Two magnets centre the shaft of a vacuum pump, and each needs an iron core that can pull with 150 N along either of two crossed axes. The shaft carries a laminated track 34 mm in diameter and 20 mm long, and may move 0.15 mm sideways before its emergency bearings catch it. Around the core is an aluminium column with an 82 mm bore that runs up to 60 K warmer than when assembled. Eight bundles of leads, each needing a 7 mm way, pass along the column at 37 mm radius, at 22.5° and every 45° from there. Coils of 220 turns at up to 2 A will be wound on the core. Yearly need: 600.

Fast control currents would raise eddies in solid iron, so the core is stamped from thin NO20 sheet, stacked, bonded and ground. Its bore is 34.8 mm: a 0.4 mm gap, well over the 0.15 mm of play. Then 220 × 2 A gives μ₀ × 440/0.0004 = 1.38 T. Eight poles, 7 mm wide and 16 mm high, pull 85 N each. Two work together at ±22.5° to an axis, which makes 157 N. The height leaves 2 mm of shaft track beyond each end.

The lead notches sit directly behind the poles. There 4.5 mm of yoke remains, and only half of a pole's 7 mm of flux crosses that point. Between notches the yoke is 12 mm deep. The rim is ground to 82.1 mm and shrunk into the heated column. A 60 K rise opens the column about 0.03 mm more than the core on the radius, less than the 0.05 mm of grip.

The part in FreeCAD (millimetres):

```python
"""Radial core."""

import FreeCAD as App
import Part
from FreeCAD import Vector

CORE_GRIP = 0.05
RADIAL_H = 16
AIR_GAP = 0.4
STACK_R = 17
STATOR_R = 41
LANE_R, LANE_D, LANES = 37, 7, [22.5 + 45 * k for k in range(8)]  # ways for the leads
POLE_W = 7
YOKE_R = 29

ORIGIN = Vector(0, 0, 0)
Z = Vector(0, 0, 1)


def stator_blank(outer, stock=0):
    """A ring with a notch in its rim for each bundle of leads; as punched, it has stock for grinding."""
    ring = Part.makeCylinder(outer + stock, RADIAL_H).rotated(ORIGIN, Z, LANES[0])
    ring = ring.cut(Part.makeCylinder(STACK_R + AIR_GAP - stock, RADIAL_H))
    r = LANE_D / 2
    sides = Part.makePolygon([
        Vector(LANE_R, -r, 0),
        Vector(LANE_R + 8, -r, 0),
        Vector(LANE_R + 8, r, 0),
        Vector(LANE_R, r, 0),
    ])
    end = Part.Arc(Vector(LANE_R, r, 0), Vector(LANE_R - r, 0, 0), Vector(LANE_R, -r, 0))
    notch = Part.Face(Part.Wire(sides.Edges + [end.toShape()])).extrude(Vector(0, 0, RADIAL_H))
    return ring.cut([notch.rotated(ORIGIN, Z, a) for a in LANES])


def slots(count, tooth, inner, outer):
    ring = Part.makeCylinder(outer, RADIAL_H).rotated(ORIGIN, Z, 180 / count)
    ring = ring.cut(Part.makeCylinder(inner, RADIAL_H))
    bar = Part.makeBox(outer + 1, tooth, RADIAL_H, Vector(-0.5, -tooth / 2, 0))
    return ring.cut([bar.rotated(ORIGIN, Z, (180 + 360 * k) / count) for k in range(count)])


stock = 0

part = stator_blank(STATOR_R + CORE_GRIP, stock)
part = part.cut(slots(len(LANES), POLE_W, STACK_R, YOKE_R))

result = part.removeSplitter()
Part.show(result)
```
